- Preloads the two bearings of a camera mount's joint, and carries the ring magnet that an angle sensor reads.
- Datum: rear face of the rear bearing's inner ring, distances running away from it.
- Bearing: inner ring 15 to 19.2 mm across. The outer ring starts at 19.7 mm and must not be touched.
- Shaft: M14 × 0.75 thread, ending 4 mm from the datum.
- Magnet: 25 mm outside, 14.2 mm bore, 2.5 mm thick, bonded on after tightening. Its far face must run 0.5 mm from the sensor, whose face is at 6 mm.
- The nut must not draw the magnet's field away.
- Axial load: the preload, plus 235 N in a hard landing.
- Must be tightened from the rear, inside a 52 mm bore.
- 450 a year.

The sensor's gap fixes the thickness. 6 mm, less 0.5 mm of air and 2.5 mm of magnet, leaves 3 mm for the nut.

I turn it from 303 stainless. That steel is nearly non-magnetic, so it leaves the field alone, and it holds a fine thread well. Four turns of M14 × 0.75 carry the landing load at only a few MPa. Threadlocker on them keeps the nut from working loose as the joint swings to and fro.

Toward the bearing, the nut ends in a step 17.6 mm across and 0.5 mm high, so it presses on the inner ring alone. Behind the step it widens to 22 mm, which gives the magnet about 220 mm² of glue.

The nut stays round and needs no milled flats: two 2 mm holes, 18 mm apart in the rear face, take a pin spanner. They are 1.8 mm deep, and the magnet covers them afterwards. The shaft's last millimetre stands out of the nut and centres the magnet.

The part in build123d (millimetres):

```python
"""Ring nut. Preloads both bearings and carries the encoder's magnet.

The bearing's face is z = 0, and the nut runs from it toward -z.
"""

import math
from build123d import *

def polar(r, angle):
    return r * math.cos(math.radians(angle)), r * math.sin(math.radians(angle))


def bolt_circle(d, count=4, start=45):
    return [polar(d / 2, start + 360 * k / count) for k in range(count)]


RING_NUT_H = 3
CUT = Mode.SUBTRACT
UP = (Align.CENTER, Align.CENTER, Align.MIN)


def outline(points, plane=Plane.XY):
    """A closed sketch through corners (u, v) or (u, v, fillet radius)."""
    corners = [p[:2] for p in points]
    if sum(a[0] * b[1] - a[1] * b[0] for a, b in zip(corners, corners[1:] + corners[:1])) < 0:
        corners.reverse()
    with BuildSketch(plane) as sketch:
        Polygon(*corners, align=None)
        for u, v, r in (p for p in points if len(p) == 3):
            fillet(sketch.vertices().sort_by_distance((u, v, 0))[0], r)
    return sketch.sketch


def half_section(*points):
    """The (radius, height) outline of a round piece."""
    return outline(points, Plane.XZ)


def bosses(starts, way, d, length, mode=Mode.ADD):
    """Cylinders that run from each start along way."""
    with Locations(*[Plane(p, z_dir=way) for p in starts]):
        Cylinder(d / 2, length, align=UP, mode=mode)


def holes(mouths, way, d, depth, lead_in=0.0):
    """Holes that run from each mouth along way, with a 45 degree lead-in."""
    bosses(mouths, way, d, depth, CUT)
    if lead_in:
        with Locations(*[Plane(p, z_dir=way) for p in mouths]):
            Cone(d / 2 + lead_in, d / 2, lead_in, align=UP, mode=CUT)


def level(points, z):
    return [(x, y, z) for x, y in points]


PZ = (0, 0, 1)
NZ = (0, 0, -1)

with BuildPart() as nut:
    revolve(half_section((0, -RING_NUT_H), (11, -RING_NUT_H), (11, -0.5), (8.8, -0.5), (8.8, 0), (0, 0)), Axis.Z)
    holes([(0, 0, 0)], NZ, 14, RING_NUT_H)
    holes(level(bolt_circle(18, 2), -RING_NUT_H), PZ, 2, 1.8)  # pin spanner

result = nut.part
```
